Eight motor cables leave the top of a robot's turntable and must swing out sideways before they climb the arm. This part holds the clamp that guides them.

Positions are from the turntable's axis, x forward and y left, on its flat iron deck:
- The deck has two M8 threads, at (20, −178) and (70, −165).
- The clamp is bought. It stands on a 30 mm square post with an M8 thread in its foot, centred at (150, −310), well outside the deck.
- The cables weigh little, but fitters lean on whatever sticks out: allow 500 N downward at the clamp.
- The clamp must not sway visibly when the turntable starts and stops.
- Oil mist and adhesive drips; 1,000 a year.

The clamp's centre stands 160 mm out from the line of the two deck screws, so this is a short cantilever. A flat plate does it without a bend or a weld: 10 mm S235, cut to outline, with three 9 mm holes.

The plate is about 102 mm wide at the deck screws, or 84 mm less the holes. With 500 N at the clamp, the stress there is 500 × 160 / (84 × 10² / 6) = 57 MPa, a quarter of the yield strength. The thickness mainly buys stiffness, which grows with its cube and keeps the clamp from swaying.

The outline narrows toward the clamp as the bending moment falls, but leaves the post's whole foot supported. Its corners have 12 and 20 mm radii, because cables and sleeves brush past them. The clamp's screw comes up from below, so its head is out of the cables' way. Powder coating keeps off rust.

The part in OpenSCAD (millimetres):

```openscad
// Harness arm. x and y are the brief's; z counts from the underside of the robot's base, 365 below the deck.

$fn = 96;

eps = 0.5;
M8_CLEARANCE = 9;
DECK_Z = 365;
HARNESS_CLAMP_AT = [150, -310];
HARNESS_ARM_T = 10;

HARNESS_ARM_SCREWS = [[20, -178], [70, -165]];
HARNESS_ARM = [
    [-12, -168, 12],
    [HARNESS_CLAMP_AT[0] - 22, HARNESS_CLAMP_AT[1] - 52, 20],
    [HARNESS_CLAMP_AT[0] + 48, HARNESS_CLAMP_AT[1] - 16, 20],
    [88, -142, 12]
];

function xy(p) = [p[0], p[1]];
function unit(v) = v / norm(v);

// The arc that rounds a convex corner, counterclockwise from the side before it to the side after it.
function rounded(before, corner, after, radius, steps = $fn / 4) =
    let (
        a = unit(before - corner),
        b = unit(after - corner),
        half = acos(a * b) / 2,
        centre = corner + unit(a + b) * radius / sin(half),
        start = corner + a * radius / tan(half) - centre,
        from = atan2(start[1], start[0]),
        sweep = 180 - 2 * half
    )
    [for (i = [0 : steps])
        let (angle = from + sweep * i / steps)
        centre + radius * [cos(angle), sin(angle)]];

// A face through corners [u, v, radius], counterclockwise.
module outline(points) {
    n = len(points);
    polygon([
        for (k = [0 : n - 1])
            each rounded(
                xy(points[(k + n - 1) % n]),
                xy(points[k]),
                xy(points[(k + 1) % n]),
                points[k][2]
            )
    ]);
}

translate([0, 0, DECK_Z])
    difference() {
        linear_extrude(height = HARNESS_ARM_T)
            outline(HARNESS_ARM);

        for (p = concat(HARNESS_ARM_SCREWS, [HARNESS_CLAMP_AT]))
            translate([p[0], p[1], -eps])
                cylinder(d = M8_CLEARANCE, h = HARNESS_ARM_T + 2 * eps);
    }
```
